- Side wall of a flat chain case on a tracked carrier. It joins the case's face to its back and keeps mud off the chain.
- Datum: midway between the two sprocket axes, which are 158.3 mm apart; x runs along the line through them.
- Chain: reaches 40.5 mm from each axis, and its strands run between.
- Wear shoe: from x = −20 to 20 mm, reaching 49.0 mm from the centre line. It lies on one side of that line in left-hand cases and on the other in right-hand ones.
- Face and back are 25 mm apart, held by posts. Both will be cut to the rim's outline.
- The face is of mild steel and is fixed to the rim for good; the back stays on the machine when the case is opened.
- Load: knocks from stones and branches.
- 200 a year, outdoors.

This is a closed band 25 mm high, so I cut a strip of 2 mm mild steel, roll it to shape and weld the one seam. Pressing a deep cover would need a tool that 200 a year cannot repay.

The outline follows what it has to clear. Round each axis the outside radius is 45 mm, so the inside is at 43 mm and the chain has 2.5 mm. In the middle it swells to 52 mm from the centre line, which leaves 1 mm beside the shoe.

I swell it equally on both sides of the line. The shoe needs only one, but a symmetrical rim fits left-hand and right-hand cases.

The seam is in the straight middle stretch, where the strip's ends meet flat with a 0.4 mm gap for the weld. In left-hand cases it lies right beside the shoe, and a weld root left standing could use up the 1 mm there, so I grind it flush inside before the face goes on. Mild steel also welds readily to the face. It would rust outdoors, so rim and face are painted once they are welded.

CAD program (FreeCAD, mm):

```python
"""Case rim."""

import math
import FreeCAD as App
import Part
from FreeCAD import Vector

SHEET = 2  # thickness of the strip
CHAIN_PITCH, CHAIN_LINKS, TEETH = 12.7, 42, 17  # ISO 606 08B-1
SPROCKET_PCD = CHAIN_PITCH / math.sin(math.pi / TEETH)
CHAIN_KINK = 6  # a shoe bends the lower strand in by this angle at each sprocket
KINK = math.radians(CHAIN_KINK)
CHAIN_C = ((CHAIN_LINKS - TEETH - TEETH * CHAIN_KINK / 180) * CHAIN_PITCH + SPROCKET_PCD * math.tan(KINK)) / (1 + 1 / math.cos(KINK))
CASE_END, CASE_SIDE, CASE_SHOULDER = 45, 52, 38  # the chain case: radii at its ends and sides, where it is widest
CASE_RIM = 25
RIM_SEAM = 0.4


def polar(radius, angle, about=(0, 0)):
    return Vector(about[0] + radius * math.cos(math.radians(angle)), about[1] + radius * math.sin(math.radians(angle)), 0)


def heading(a, b):
    return math.degrees(math.atan2(b[1] - a[1], b[0] - a[0]))


def wraps(circles):
    """For a band drawn clockwise round circles (x, y, r): the angles at which it meets and leaves each."""
    leaves = [heading(a, b) + math.degrees(math.acos((a[2] - b[2]) / math.dist(a[:2], b[:2]))) for a, b in zip(circles, circles[1:] + circles[:1])]
    return [(leave + (meet - leave) % 360, leave) for meet, leave in zip(leaves[-1:] + leaves, leaves)]


def band(circles, more=0):
    """The area inside that band, grown by more."""
    arcs = [[polar(c[2] + more, angle, c) for angle in (meet, (meet + leave) / 2, leave)] for c, (meet, leave) in zip(circles, wraps(circles))][::-1]
    edges = []
    for arc, following in zip(arcs, arcs[1:] + arcs[:1]):
        edges.append(Part.Arc(*arc[::-1]).toShape())
        edges.append(Part.LineSegment(arc[0], following[2]).toShape())
    return Part.Face(Part.Wire(edges))


CASE_ROUNDS = [(-CHAIN_C / 2, 0, CASE_END), (-CASE_SHOULDER, 0, CASE_SIDE), (CASE_SHOULDER, 0, CASE_SIDE),
               (CHAIN_C / 2, 0, CASE_END), (CASE_SHOULDER, 0, CASE_SIDE), (-CASE_SHOULDER, 0, CASE_SIDE)]

rim = band(CASE_ROUNDS).extrude(Vector(0, 0, -CASE_RIM))
rim = rim.cut(band(CASE_ROUNDS, -SHEET).extrude(Vector(0, 0, -CASE_RIM)))
rim = rim.cut(Part.makeBox(RIM_SEAM, 4 * SHEET, 2 * CASE_RIM, Vector(-RIM_SEAM / 2, -CASE_SIDE - 2 * SHEET, -CASE_RIM)))  # welded seam

result = rim
Part.show(result)
```
